One sheet of a servo motor's stator stack, 51 mm long. Datum: the motor's axis.

- Outside: an aluminium housing bored 100 H7, heated and shrunk on. It must stay tight up to 120 °C and pass 9.6 N m.
- Inside: a six-pole magnet rotor, 51.8 mm across, at up to 5,250 rpm, so the iron sees 262 Hz. The gap field is about 0.8 T.
- Winding: nine full-pitch coils of 90 turns of 0.63 mm wire, one coil side to a slot, with film insulation.
- A flat sleeve with leads, 3.9 x 2.2 mm, must pass along the outside of the stack.
- A spring pin of 2.5 mm locks stack and housing together at the joint between them.
- The sheets are welded into a stack along the outside.
- 153,000 sheets a year.

At 262 Hz thin sheet keeps the iron loss down, so this is 0.5 mm M400-50A. A progressive die is the natural tool for 153,000 a year.

Nine coils with one side to a slot need 18 slots. The teeth are 5 mm wide: at a 9.25 mm pitch in the 53 mm bore they carry 0.8 x 9.25 / 5 = 1.5 T, short of saturation. Each slot has about 89 mm², of which 90 wires take 28 mm² of copper, so the coils go in by hand through the 2.2 mm mouth.

The outside is 100.15 mm, and this is its lower limit: an H7 bore may be 100.035 mm, which leaves 0.115 mm of interference. Aluminium outgrows steel by 0.11 mm on this diameter for 100 kelvin, so at 120 °C the fit is only just tight. The pin backs it there: 9.6 N m at a radius of 50 mm is 192 N.

Six weld grooves, the 4.5 mm notch for the leads and the half-round for the pin all lie behind teeth, where the yoke can best spare iron. The 53 mm bore leaves a 0.6 mm air gap.

The part in build123d (millimetres):

```python
"""Stator lamination."""

import math
from build123d import *

LEAD = 0.5
STATOR_D = 100
SHEET_T = 0.5
SHRINK_FIT = 0.15  # 0.115 at the least, which is tight up to 120 C; the housing has about 110 C when the thermal switch opens
STATOR_BORE, SLOTS, TOOTH, SLOT_TOP, SLOT_FLOOR, SLOT_MOUTH, SLOT_R = 53, 18, 5, 27.7, 40.5, 2.2, 1.25
WELDS, WELD_GROOVE, NOTCH_W, NOTCH_FLOOR = 6, 3, 4.5, 45  # the notch passes the brake's leads
SLOT_PITCH = 360 / SLOTS
FIRST_CROWN = 190
NOTCH_ANGLE = FIRST_CROWN + 2 * SLOT_PITCH
STATOR_KEY_D = 2.5
STATOR_KEY_ANGLE = NOTCH_ANGLE - 180


def polar(diameter, angle):
    return diameter / 2 * math.cos(math.radians(angle)), diameter / 2 * math.sin(math.radians(angle))


def slope(angle):
    return math.tan(math.radians(angle))


STATOR_KEY_SPOT = polar(STATOR_D, STATOR_KEY_ANGLE)


def slot_half(x, inset=0.0):
    """Half the width of a slot at x along its middle, inset from the teeth."""
    return x * slope(SLOT_PITCH / 2) - (TOOTH / 2 + inset) / math.cos(math.radians(SLOT_PITCH / 2))


def slot_outline():
    """The corners (x, y, radius) of the slot that lies along x; its mouth opens into the bore."""
    side = [(STATOR_BORE / 2 - 1, SLOT_MOUTH / 2, 0), (SLOT_TOP, SLOT_MOUTH / 2, 0), (SLOT_TOP, slot_half(SLOT_TOP), 0), (SLOT_FLOOR, slot_half(SLOT_FLOOR), SLOT_R)]
    return [(x, -y, r) for x, y, r in side] + side[::-1]


with BuildSketch() as slot:
    Polygon(*[p[:2] for p in slot_outline()], align=None)
    fillet(slot.vertices().group_by(Axis.X)[-1], SLOT_R)
with BuildPart() as sheet:
    with BuildSketch():
        Circle((STATOR_D + SHRINK_FIT) / 2)
        Circle(STATOR_BORE / 2, mode=Mode.SUBTRACT)
        with PolarLocations(0, SLOTS):
            add(slot.sketch, mode=Mode.SUBTRACT)
        with PolarLocations(STATOR_D / 2, WELDS, FIRST_CROWN):
            Circle(WELD_GROOVE / 2, mode=Mode.SUBTRACT)
        with PolarLocations(STATOR_D / 2, 1, NOTCH_ANGLE):
            RectangleRounded(STATOR_D - 2 * NOTCH_FLOOR, NOTCH_W, LEAD, mode=Mode.SUBTRACT)
        with Locations(STATOR_KEY_SPOT):
            Circle(STATOR_KEY_D / 2, mode=Mode.SUBTRACT)
    extrude(amount=SHEET_T)

result = sheet.part
```
